Closes the rear of a robot joint over its drive board. Zero is the cover sleeve's four screw ribs; plus is outward; x and y from the axis.

- Sleeve: 66 mm bore, 69 mm outside, ends at +1.4 mm. Four M2.5 screws at radius 30.5 mm, from 0°.
- Bearing 21 × 5 mm, from -1 mm, on a 12 mm cable tube ending at +5.2 mm. It must float slightly.
- Sockets (width × depth at x, y; top):
  - power 10.2 × 5.2 at -20.5, 1; +7.3
  - CAN 9.9 × 5.75 at -19, -7.2 and -16.2, -15.6; +3.6
  - service 12.4 × 5.75 at -2.4, -16.5; +3.6
  - stop 12.5 × 6.4 at -19.3, 13; +4.2
- Covered motor socket: top +1.6 mm.
- Power transistors, tops at -2.4 mm, 18 × 8 mm round 6, 18.4, shed heat here through a 2 mm pad, squeezed to 1.4 mm.
- Harness clamp: two M2 screws, radius 22 mm, 58 and 86°.
- 45 °C air; 1,000 a year.

Heat and the bearing decide this plate, so it is aluminium 6061-T6. Pilot, bearing bore and O-ring groove are turned in one chucking; pocket, windows and holes are milled, and it is anodised.

A 65.98 mm pilot centres it in the sleeve. The bearing bore is 21.3 mm, 0.15 mm loose all round, and an O-ring in a 22.6 mm groove carries the bearing softly. A 25 mm hub rises 1.5 mm outside to make room for the bearing's length.

The inside is pocketed to a 1.5 mm floor, which clears the motor socket by 0.9 mm. One sector stays 5 mm thick and reaches down to -1 mm, where it squeezes the pad to 1.4 mm. At 5 W/mK that is 0.0014 / (5 × 0.000144) = 1.9 K/W. The same sector has the depth for the two clamp threads.

Five windows clear the sides of their sockets by 0.7 mm. The sockets stand close, so the bars between windows narrow to 1.25 mm. Countersunk screws keep the rear face free for plugs.

CAD program (build123d, mm):

```python
"""End plate. z runs outward from the joint's output face; the brief's zero, the sleeve's screw ribs, is at z = 94.5 (RIB_END_Z)."""

import math
from build123d import *

EDGE, LEAD_IN = 0.3, 0.5  # broken edges; chamfers of pilots and seats
SLIP_PLAY = 0.02
PITCH = {2: 0.4, 2.5: 0.45, 3: 0.5, 4: 0.7}  # ISO coarse threads
CLEARANCE = {2: 2.4, 2.5: 2.9, 3: 3.4}
DRILL_POINT = 140


def around(count, first=0):
    return [first + k * 360 / count for k in range(count)]


BODY_D = 69
GROOVE_D = 66
COVER_Z = 96
END_Z = 98.5
TUBE_BEARING = (12, 21, 5, 93.5)  # 6801
REAR_SCREW_R = 30.5
COVER_SCREW_ANGLES = around(4)
POWER_SOCKET, POWER_AT = (10.2, 5.2, 10.7), (-20.5, 1, 0)  # XT30
CAN_SOCKET, CAN_AT = (9.9, 5.75, 7), [(-19, -7.2, 0), (-16.2, -15.6, 0)]  # JST XH
SERVICE_SOCKET, SERVICE_AT = (12.4, 5.75, 7), (-2.4, -16.5, 0)  # JST XH
STOP_SOCKET, STOP_AT = (12.5, 6.4, 7.6), (-19.3, 13, 0)  # JST XA, which latches
RIB_D = 6
RIB_BLEND = 4.2
RIB_END_Z = 94.5
COVER_HUB_D, COVER_HUB_END_Z, COVER_POCKET_D, COVER_FLOOR_Z, COVER_BORE_D = 25, 100, 62.8, 97, 17
HEAT_BOSS_D, HEAT_BOSS_ANGLES = 54, (40, 104)
TIE_R, TIE_ANGLES, TIE_DEPTH = 22, [58, 86], 2.5  # two M2 threads for the clamp of the arm's harness
WINDOW_GAP, WINDOW_CORNER = 0.7, 1.3
WINDOWS = [(POWER_SOCKET, POWER_AT), *[(CAN_SOCKET, at) for at in CAN_AT], (SERVICE_SOCKET, SERVICE_AT), (STOP_SOCKET, STOP_AT)]
TUBE_BEARING_FLOAT, TUBE_BEARING_END_PLAY, CUSHION_GROOVE_D, CUSHION_GROOVE_W = 0.3, 0.5, 22.6, 1.3
CUSHION_Z = TUBE_BEARING[3] + TUBE_BEARING[2] / 2


def polar(r, angle):
    return r * math.cos(math.radians(angle)), r * math.sin(math.radians(angle))


def profile(*corners):
    """A closed turned profile as (diameter, z) points. A third number chamfers that corner."""
    points = []
    for k, (d, z, *size) in enumerate(corners):
        if not size:
            points.append((d, z))
            continue
        for other in (corners[k - 1], corners[(k + 1) % len(corners)]):
            share = size[0] / math.hypot((other[0] - d) / 2, other[1] - z)
            points.append((d + (other[0] - d) * share, z + (other[1] - z) * share))
    return points


CUSHION_BORE_D, CUSHION_FLOOR_Z = TUBE_BEARING[1] + TUBE_BEARING_FLOAT, TUBE_BEARING[3] + TUBE_BEARING[2] + TUBE_BEARING_END_PLAY
END_PLATE = profile(
    (CUSHION_BORE_D, TUBE_BEARING[3], LEAD_IN), (HEAT_BOSS_D, TUBE_BEARING[3], EDGE), (HEAT_BOSS_D, RIB_END_Z), (GROOVE_D - SLIP_PLAY, RIB_END_Z, EDGE),
    (GROOVE_D - SLIP_PLAY, COVER_Z), (BODY_D, COVER_Z, 0.2), (BODY_D, END_Z, LEAD_IN), (COVER_HUB_D, END_Z), (COVER_HUB_D, COVER_HUB_END_Z, EDGE),
    (COVER_BORE_D, COVER_HUB_END_Z, EDGE), (COVER_BORE_D, CUSHION_FLOOR_Z), (CUSHION_BORE_D, CUSHION_FLOOR_Z))


def section(points):
    with BuildSketch(Plane.XZ) as half:
        Polygon(*[(d / 2, z) for d, z in points], align=None)
    return half.sketch


def ring(bore, outside, z0, z1):
    return section([(bore, z0), (outside, z0), (outside, z1), (bore, z1)])


def point_length(d):
    return d / 2 / math.tan(math.radians(DRILL_POINT / 2))


def core_d(thread):
    return thread - PITCH[thread]


def core_depth(thread, depth):
    return depth + 3 * PITCH[thread]


def tapped_hole(thread, depth):
    """A blind thread in its deeper core hole, from z = 0 down."""
    core, floor = core_d(thread), core_depth(thread, depth)
    with BuildPart() as hole:
        revolve(section([(0, 1), (thread, 1), (thread, -depth), (core, -depth), (core, -floor), (0, -floor - point_length(core))]), Axis.Z)
    return hole.part


def from_rear(r, angles, z):
    """Places on a bolt circle that look to the rear."""
    return [Rot(0, 0, a) * Pos(r, 0, z) for a in angles]


def sink_d(thread):
    """ISO 10642 head."""
    return 2.24 * thread


def corners_on(sketch, d):
    """The corners where notches or lugs meet the circle d."""
    return [v for v in sketch.vertices() if abs(math.hypot(v.X, v.Y) - d / 2) < 0.01 and abs(v.Y) > 0.01]


def sleeve_room(gap=0.0, d=GROOVE_D):
    """The room between a wall and the four screw ribs, less a gap all round."""
    with BuildSketch() as room:
        Circle(d / 2 - gap)
        with Locations(*[polar(REAR_SCREW_R, a) for a in COVER_SCREW_ANGLES]):
            Circle(RIB_D / 2 + gap, mode=Mode.SUBTRACT)
        fillet(corners_on(room, d - 2 * gap), RIB_BLEND - gap)
    return room.sketch


def cover_pocket():
    """Room for the drive's parts, round the bearing hub and the heat boss."""
    with BuildSketch() as pocket:
        add(sleeve_room(d=COVER_POCKET_D))
        Circle(COVER_HUB_D / 2, mode=Mode.SUBTRACT)
        Polygon((0, 0), *[polar(BODY_D, a) for a in HEAT_BOSS_ANGLES], align=None, mode=Mode.SUBTRACT)
        on_boss = lambda v: any(abs(math.degrees(math.atan2(v.Y, v.X)) - a) < 0.01 for a in HEAT_BOSS_ANGLES)
        fillet([v for v in pocket.vertices() if on_boss(v)], RIB_BLEND)
    return pocket.sketch


def cover_windows():
    with BuildSketch() as windows:
        for (w, depth, _), (x, y, turn) in WINDOWS:
            with Locations((x, y)):
                RectangleRounded(w + 2 * WINDOW_GAP, depth + 2 * WINDOW_GAP, WINDOW_CORNER, rotation=turn)
    return windows.sketch


with BuildPart() as plate:
    revolve(section(END_PLATE), Axis.Z)
    revolve(ring(TUBE_BEARING[1], CUSHION_GROOVE_D, CUSHION_Z - CUSHION_GROOVE_W / 2, CUSHION_Z + CUSHION_GROOVE_W / 2), Axis.Z, mode=Mode.SUBTRACT)
    extrude(Pos(0, 0, TUBE_BEARING[3]) * cover_pocket(), COVER_FLOOR_Z - TUBE_BEARING[3], mode=Mode.SUBTRACT)
    extrude(Pos(0, 0, TUBE_BEARING[3]) * cover_windows(), END_Z - TUBE_BEARING[3], mode=Mode.SUBTRACT)
    with Locations(*from_rear(REAR_SCREW_R, COVER_SCREW_ANGLES, END_Z)):
        CounterSinkHole(CLEARANCE[2.5] / 2, sink_d(2.5) / 2, counter_sink_angle=90)
    with Locations(*from_rear(TIE_R, TIE_ANGLES, END_Z)):
        add(tapped_hole(2, TIE_DEPTH), mode=Mode.SUBTRACT)

result = plate.part
```
